Front body shell of a 350 g walking toy; 100,000 a year. Datum: middle x 0, seam y 0 (front negative), floor z 0; mm.

- Rear shell: 87 wide at z 22.5, 79.6 at 84.5. Its 2.6 holes end at x ±35.2, y −21, z 37 and ±34.2, −15, 78.5.
- Gearbox: x ±20, z 29.3–76.2, front y −23.3.
- Hip pin: 3 across, y 0, z 45, to x ±36.5.
- Bar pins: 3 across, y −14, z 45, ends x ±33.5 need support.
- Legs (x 21–39, radius 26.5 about the hip) and 3 × 6.4 bars (x 22.7–25.7) swing 11.5° through the floor. No 5 mm rod may enter.
- Arm journals: 11 across, z 69 at x ±43.5, outer ends raised 8°. Their 5.6 levers enter 2.8 outward.
- Helmet floor: z 86–87.5, opening 22.3 × 20.3.
- Visor back: y −17.3.

The chest takes a 72 × 32 print. Loads: 67 N pulls, 850 mm drops.

Every neighbour can be laid in from the seam, so I mould the shell in ABS with a straight pull along y. Hip pin, arm journals and neck lie on the seam as half bearings, which need no side cores.

The chest is flat for the print and leans back 7°. It is 2.4 mm thick, as are the side walls up to z 76, against 1.5 elsewhere; its ribs are only 1 to 1.2 mm thick at the tip, and the pilot holes of the four short bosses go down to the wall. All this is against sink marks: the ribs that rise to the seam, the rails and the bosses' walls widen with their draft to about 1.55 mm at the root. That would be 86% of a 1.8 mm chest, and would show on it; of 2.4 mm it is 65%, under the two thirds that keep the sink slight. The ties from the bearing ribs to the side walls grow about as thick, and would show through 1.5 mm. Above z 76, where no tie ends, the side walls thin on a slope to 1.5 mm, to clear the rear shell's upper screw tubes by half a millimetre.

A fence holds the gearbox sideways, and two ribs stop its front. Two rails, 3.2 mm apart, carry the outer end of each bar pin. A notch in each shoulder rib lets the arm's lever slide home.

The bars get slots only 4.6 mm wide, which a 5 mm rod cannot enter; the wider slots rely on the legs to fill them. The helmet's floor lies between a collar and a flange, and the square neck stops the head from turning. The flange reaches forward to back up the visor. A 1 mm lip locates the rear shell.

The model, in CadQuery:

```python
"""Torso front."""

import math
import cadquery as cq

WALL = 1.5
CHEST_WALL = 2.4  # thicker, so that the roots of the ribs behind it stay under two thirds of it and sink little
THICK_SIDE_Z = 76  # up to here the side walls are as thick as the chest; above, they clear the rear shell's screw tubes
RIB, BEARING_RIB = 1.0, 1.2  # at the tip
DRAFT = 1.0
RIB_DRAFT = 0.55
BORE_DRAFT = 0.55
BURIED = 0.4  # ribs and bosses end this far under the skin
LIP_H, LIP_PLAY = 1.0, 0.05  # stepped seam between two halves
PLAY, PIN_PLAY = 0.2, 0.12  # running clearance of a moulded bearing; the close one is for the steel pins of the legs' parallelogram
PILOT_D = 1.8
BOSS_D = 4.6
WELL_FLOOR = 2.0
TORSO_Z0, TORSO_Z1 = 22.5, 84.5
TORSO_OUTLINE = [(-43.5, TORSO_Z0, 4), (43.5, TORSO_Z0, 4), (39.8, TORSO_Z1, 6), (-39.8, TORSO_Z1, 6)]
TORSO_EDGE = 3
CHEST_Y, CHEST_LEAN = -33.5, 7  # the chest is flat, to take a printed control panel
TORSO_SCREWS, TORSO_SEATS = [(35.2, 37), (34.2, 78.5)], (-19, -13)  # on each side, and the y of their heads' seats
NECK_W, NECK_DEPTH, NECK_FLANGE, NECK_PLAY = 22, 10, 3, 0.05  # square, so that it keys the head
LEG_HOLE_Y, LEG_HOLE_GAP, LEG_HOLE_DRAFT = 16.2, 1.1, 2.2
BAR_HOLE_W, BAR_HOLE_Y = 4.6, (-14.4, -22.6)  # too narrow for a 5 mm rod
FENCE_Y = -20.5  # rim of the gearbox's seat
HELMET_Z0 = 86
VISOR_BACK_Y = -17.3
END_PLAY = 0.2
CLIP_T = 0.6
GEARBOX_X = 20
GEARBOX_SEAM_X = 6
GEARBOX_Y0 = -23.3
GEARBOX_Z0 = 29.3
GEARBOX_Z1 = 76.2
HIP_Z = 45
PIVOT_D = 3
SHIN_X0 = 21
SHIN_X1 = 39
HIP_HUB_X = 32.7
BAR_Y = -14
BAR_X0 = 22.7
BAR_T = 3
BAR_HUB_X = 31
HIP_PIN_L, HIP_CLIP_X = 73, HIP_HUB_X + END_PLAY  # an E-clip keeps each leg on
SADDLE_X = HIP_CLIP_X + CLIP_T + 0.3
SHOULDER_X, SHOULDER_Z = 43.5, 69
ARM_SPLAY = 8
COLLAR_D, COLLAR_GAP = 14, 0.3  # on the torso, round the arm's journal
JOURNAL_D = 11
JOURNAL_L = 9.7
SHOULDER_RIB_Z = (-7.4, 6.4)  # the inner bearing's edges, about the axis
ARM_LEVER_W = 5.6
ARM_ENTRY = 2.8  # an arm is laid in its bearing this far out, then pushed home


def tan(degrees):
    return math.tan(math.radians(degrees))


def rect(u0, u1, v0, v1):
    return [(u0, v0), (u1, v0), (u1, v1), (u0, v1)]


def outline(plane, corners, inset=0):
    """A closed wire through counterclockwise corners (u, v, radius), drawn in by inset."""
    points, bends = [cq.Vector(*c[:2]) for c in corners], []
    for k, corner in enumerate(corners):
        come = (points[k] - points[k - 1]).normalized()
        go = (points[(k + 1) % len(points)] - points[k]).normalized()
        half_turn = come.getAngle(go) / 2
        inward = cq.Vector(-come.y - go.y, come.x + go.x).normalized()
        at = points[k] + inward * (inset / math.cos(half_turn))
        r = corner[2] - inset if len(corner) > 2 else 0
        run = r * math.tan(half_turn)
        bends.append((at - come * run, at + inward * (r / math.cos(half_turn) - r), at + go * run, r))
    wire = plane.moveTo(bends[-1][2].x, bends[-1][2].y)
    for start, middle, end, r in bends:
        wire = wire.lineTo(start.x, start.y)
        if r:
            wire = wire.threePointArc((middle.x, middle.y), (end.x, end.y))
    return wire.close()


def prism(axis, corners, start, end, draft=DRAFT, inset=0):
    """An outline extruded along an axis: (y, z) along x, (x, z) along y. It has its size at start, and narrows toward end by draft (widens, if that is negative)."""
    if draft < 0:
        return prism(axis, corners, end, start, -draft, inset + abs(end - start) * tan(draft))
    if axis == "x":
        return outline(cq.Workplane("YZ", origin=(start, 0, 0)), corners, inset).extrude(end - start, taper=draft)
    return outline(cq.Workplane("XZ", origin=(0, start, 0)), corners, inset).extrude(start - end, taper=draft)


def rod(at, d, mouth, end, draft):
    """A round boss or hole that runs forward from its mouth, d across there."""
    length = mouth - end
    cone = cq.Solid.makeCone(d / 2, d / 2 - length * tan(draft), length, cq.Vector(at[0], mouth, at[1]), cq.Vector(0, -1, 0))
    return cq.Workplane(obj=cone)


CHEST = cq.Plane(
    origin=(0, CHEST_Y, TORSO_Z0),
    xDir=(1, 0, 0),
    normal=(0, -math.cos(math.radians(CHEST_LEAN)), math.sin(math.radians(CHEST_LEAN))),
)
HELMET_FLOOR_Z = HELMET_Z0 + WALL


def shoulder(part):
    """Moves a part to where the right arm's inner face meets its axis; x runs outward along the axis."""
    return part.rotate((0, 0, 0), (0, 1, 0), -ARM_SPLAY).translate((SHOULDER_X, 0, SHOULDER_Z))


def torso_body(inset=0):
    """The front half of the torso, solid."""
    front = cq.Workplane(CHEST).workplane(offset=-inset * CHEST_WALL / WALL).rect(200, 200).extrude(40)
    body = prism("y", TORSO_OUTLINE, 0, -40, inset=inset).cut(front)
    return body.faces("<Y").edges().fillet(TORSO_EDGE - inset)


def leg_hole():
    """The slot in the torso's floor. Its end is bevelled to follow the leg's shroud; in front it runs on, narrow, for the bar."""
    back, low, high = LIP_H + 1, TORSO_Z0 - 3, TORSO_Z0 + 5
    side_view = [
        (back, low - 1),
        (-LEG_HOLE_Y, low - 1),
        (-LEG_HOLE_Y, TORSO_Z0 + 0.7),
        (-LEG_HOLE_Y - 5.6, TORSO_Z0 + 5.7),
        (back, TORSO_Z0 + 5.7),
    ]
    hole = prism("y", rect(SHIN_X0 - LEG_HOLE_GAP, SHIN_X1 + LEG_HOLE_GAP, low, high), back, -24, LEG_HOLE_DRAFT)
    hole = hole.intersect(prism("x", side_view, -50, 50, 0))
    middle = BAR_X0 + BAR_T / 2
    beside = prism("y", rect(0, middle, low - 1, high + 1), BAR_HOLE_Y[0], -30, 0)
    bar_hole = prism("y", rect(middle - BAR_HOLE_W / 2, middle + BAR_HOLE_W / 2, low + 1, high - 2), *BAR_HOLE_Y, LEG_HOLE_DRAFT)
    return hole.cut(beside).union(bar_hole)


def shoulder_bearing():
    """The bore for the arm's journal, open at the seam."""
    bore, length = JOURNAL_D + PLAY, JOURNAL_L + 1
    entry = cq.Workplane("XY").box(length, LIP_H + 1, bore, centered=False).translate((-length, 0, -bore / 2))
    return shoulder(cq.Workplane("YZ").circle(bore / 2).extrude(-length).union(entry))


def neck_collar(inset=0):
    """The step under the helmet's floor, which carries the head"""
    half_w = NECK_W / 2 + NECK_FLANGE
    return prism("y", rect(-half_w, half_w, TORSO_Z1 - 1 - 3 * inset, HELMET_Z0), 0, -(NECK_DEPTH + NECK_FLANGE - inset), inset=inset)


inside = torso_body(BURIED)
cavity = torso_body(WALL)

# the shell, with the lip along its seam
lip = prism("y", TORSO_OUTLINE, 0, LIP_H, 0, WALL / 2 + LIP_PLAY).cut(prism("y", TORSO_OUTLINE, 0, LIP_H, 0, WALL))
shell = torso_body().cut(cavity).union(lip)

# the neck; in front its flange backs up the visor's chin
flange_z = HELMET_FLOOR_Z + NECK_PLAY
shell = (
    shell
    .union(prism("y", rect(-NECK_W / 2, NECK_W / 2, TORSO_Z1 - 1, flange_z + 1), 0, -NECK_DEPTH, 2))
    .union(neck_collar())
    .union(prism("y", rect(-NECK_W / 2 - NECK_FLANGE, NECK_W / 2 + NECK_FLANGE, flange_z, flange_z + 2.1), 0, VISOR_BACK_Y + 0.3))
)

# the collars round the arms' journals
collar = cq.Workplane("YZ").circle(COLLAR_D / 2).extrude(-5)
collar = collar.intersect(prism("y", rect(-6, -COLLAR_GAP, -COLLAR_D, COLLAR_D), 0, -COLLAR_D))
shell = shell.union(shoulder(collar).cut(torso_body(WALL / 2)).mirror("YZ", union=True))

# the hip pin's saddles and the shoulders' bearings: each bearing rib is tied to the side wall
rib_x = 0.3 - JOURNAL_L
low, top = SHOULDER_RIB_Z
ribs = [
    prism("y", plan, 0, -36, -RIB_DRAFT)
    for plan in (
        rect(SADDLE_X, SADDLE_X + RIB, HIP_Z - 3.5, HIP_Z + 5),
        rect(SADDLE_X + RIB / 2, 45, HIP_Z + 5 - RIB, HIP_Z + 5),
    )
]
ribs += [
    shoulder(prism("y", plan, 0, -36, -RIB_DRAFT))
    for plan in (
        rect(rib_x, rib_x + RIB, low, top),
        rect(rib_x + RIB / 2, 0, low, low + RIB),
        rect(rib_x + RIB / 2, 0, top - RIB, top),
    )
]
for rib in ribs:
    shell = shell.union(rib.intersect(inside).mirror("YZ", union=True))

shell = shell.cut(neck_collar(WALL)).cut(
    prism("y", rect(-NECK_W / 2 - WALL, NECK_W / 2 + WALL, TORSO_Z1 - 4, TORSO_Z1), 0, LIP_H, 0)
)

# the gearbox stands in a fence, on two ribs
seat = rect(-GEARBOX_X - END_PLAY, GEARBOX_X + END_PLAY, GEARBOX_Z0 - END_PLAY, GEARBOX_Z1 + END_PLAY)
fence = prism("y", seat, FENCE_Y, -36, -RIB_DRAFT, -RIB).cut(prism("y", seat, FENCE_Y, -37, RIB_DRAFT))
shell = shell.union(fence.intersect(inside))
for x in (GEARBOX_SEAM_X - 16, GEARBOX_SEAM_X + 2):
    rib = prism("y", rect(x, x + RIB, GEARBOX_Z0 - 0.6, GEARBOX_Z1 + 0.6), GEARBOX_Y0 - 0.05, -36, -RIB_DRAFT)
    shell = shell.union(rib.intersect(inside))

# the side wall is thickened inward, behind the ties of the bearing ribs
(low_x, low_z, _), (top_x, top_z, _) = TORSO_OUTLINE[1:3]
skin_x, slope_z = low_x + (top_x - low_x) * (THICK_SIDE_Z - low_z) / (top_z - low_z), THICK_SIDE_Z + 2 * CHEST_WALL
side_wall = [(low_x - CHEST_WALL, low_z), (45, low_z), (45, slope_z), (skin_x, slope_z), (skin_x - CHEST_WALL, THICK_SIDE_Z)]
shell = shell.union(prism("y", side_wall, 0, -36, -DRAFT).intersect(inside).mirror("YZ", union=True))

# the outer end of the bar's upper pin lies between two rails
rail_y, rail_gap = BAR_Y + 3.5, (PIVOT_D + PLAY) / 2
for z in (HIP_Z + rail_gap, HIP_Z - rail_gap - BEARING_RIB):
    rail = prism("y", rect(BAR_HUB_X + 0.3, SADDLE_X + RIB / 2, z, z + BEARING_RIB), rail_y, -36, -RIB_DRAFT)
    shell = shell.union(rail.intersect(inside).mirror("YZ", union=True))
groove = [(rail_y, HIP_Z - rail_gap - 0.4), (rail_y, HIP_Z + rail_gap + 0.4), (rail_y - 2 * rail_gap, HIP_Z)]
shell = shell.cut(prism("x", groove, BAR_HUB_X, SADDLE_X - 0.15, 0).mirror("YZ", union=True))

# a notch in the shoulder's rib lets the lever slide home; the rear shell's rib then keeps it in
notch = rect(-JOURNAL_L - 0.3, ARM_ENTRY + 0.3 - JOURNAL_L, SHOULDER_RIB_Z[0] - 1, 0)
shell = shell.cut(shoulder(prism("y", notch, 0, -(ARM_LEVER_W / 2 + 0.4))).mirror("YZ", union=True))

# short bosses; their pilot holes go down to the wall, so that the outside sinks less
for at, seat_y in zip(TORSO_SCREWS, TORSO_SEATS):
    mouth = seat_y - WELL_FLOOR
    boss = rod(at, BOSS_D, mouth, -40, -RIB_DRAFT).intersect(inside)
    lead_in = rod(at, PILOT_D + 0.6, mouth, mouth - 0.6, 45)
    pilot = rod(at, PILOT_D + 0.05, mouth, -40, BORE_DRAFT).union(lead_in).intersect(cavity)
    shell = shell.union(boss.mirror("YZ", union=True)).cut(pilot.mirror("YZ", union=True))

# what is open at the seam: the neck's bore, the legs' slots, the shoulders' bearings and the hip pin's seat
neck_bore = prism("y", rect(WALL - NECK_W / 2, NECK_W / 2 - WALL, TORSO_Z1 - 4, HELMET_FLOOR_Z + 4), LIP_H + 1, WALL - NECK_DEPTH, 3)
hip_pin_seat = cq.Workplane("YZ", origin=(0, 0, HIP_Z)).circle((PIVOT_D + PIN_PLAY) / 2).extrude(HIP_PIN_L / 2, both=True)
shell = (
    shell
    .cut(neck_bore)
    .cut(leg_hole().mirror("YZ", union=True))
    .cut(shoulder_bearing().mirror("YZ", union=True))
    .cut(hip_pin_seat)
)

result = shell
```
